A small arm's upper link has two side plates. One carries the servos; this is the other, which steadies the shoulder and elbow on their free-running sides.

- Datum: the shoulder axis and this plate's inner face, with x toward the elbow.
- Pivots: M3 studs at x = 0 and x = 75, which stand 8.4 mm out from the inner face. The plate turns on them through 180°. A 4 mm high locknut goes on each from outside and must leave 0.3 mm of play.
- A standoff, 5 mm across flats, meets the inner face at x = 37.5 and takes an M3 screw from outside.
- Load: about 5 N at either stud, from the weight of the arm and its cube, 1.3 N, and the twist of a stalled wrist servo, 0.18 N m over 48 mm.
- It goes on after the forearm and comes off before it.
- Yearly need: 3,000.

Nothing here is driven, so three holes in a row and enough sheet round them do the job. The stud stands 8.4 mm out; with a 4 mm locknut and 0.3 of play, just over 4 mm is left for the plate. I take 3 mm acrylic, laser-cut, and the stud's end shows 1.1 mm past the nut.

All three holes are 3.2 mm. The plate turns directly on the studs' threads. At 5 N over 3 × 3 mm the pressure is only 0.6 MPa, so I add no bushes, though the holes will wear slowly.

The outline is a link 100 mm long with ends 23 mm wide, which puts 10.9 mm of sheet beyond each pivot hole. It narrows to 14.3 mm at the middle, where 5.5 mm still stands on each side of the standoff's screw. With plain holes and no tabs, the plate slides straight on to both studs.

CAD program (build123d, mm):

```python
"""Upper arm plain plate."""

import math
from build123d import *

SHEET = 3  # extruded, within 0.15
M3_HOLE = 3.2
UPPER_ARM = 75  # shoulder to elbow
LINK_END_R, LINK_WAIST, LINK_OVERHANG = 11.5, 14.3, 1


def polar(radius, degrees):
    return radius * math.cos(math.radians(degrees)), radius * math.sin(math.radians(degrees))


def link_outline(length):
    """Waisted link with round ends, its first pivot at the origin."""
    half, waist = length / 2 - LINK_END_R, LINK_WAIST / 2
    flank_r = (half**2 + waist**2 - LINK_END_R**2) / (2 * (LINK_END_R - waist))
    dx, dy = polar(LINK_END_R, math.degrees(math.acos(half / (flank_r + LINK_END_R))))
    mid = half - LINK_OVERHANG
    left, right = mid - half + dx, mid + half - dx
    with BuildSketch() as link:
        with BuildLine():
            ThreePointArc((left, dy), (mid, waist), (right, dy))
            ThreePointArc((right, dy), (mid + length / 2, 0), (right, -dy))
            ThreePointArc((right, -dy), (mid, -waist), (left, -dy))
            ThreePointArc((left, -dy), (mid - length / 2, 0), (left, dy))
        make_face()
    return link.sketch


with BuildPart() as plate:
    with BuildSketch():
        add(link_outline(UPPER_ARM + 2 * (LINK_END_R + LINK_OVERHANG)))
        with Locations((0, 0), (UPPER_ARM / 2, 0), (UPPER_ARM, 0)):
            Circle(M3_HOLE / 2, mode=Mode.SUBTRACT)
    extrude(amount=SHEET)

result = plate.part
```
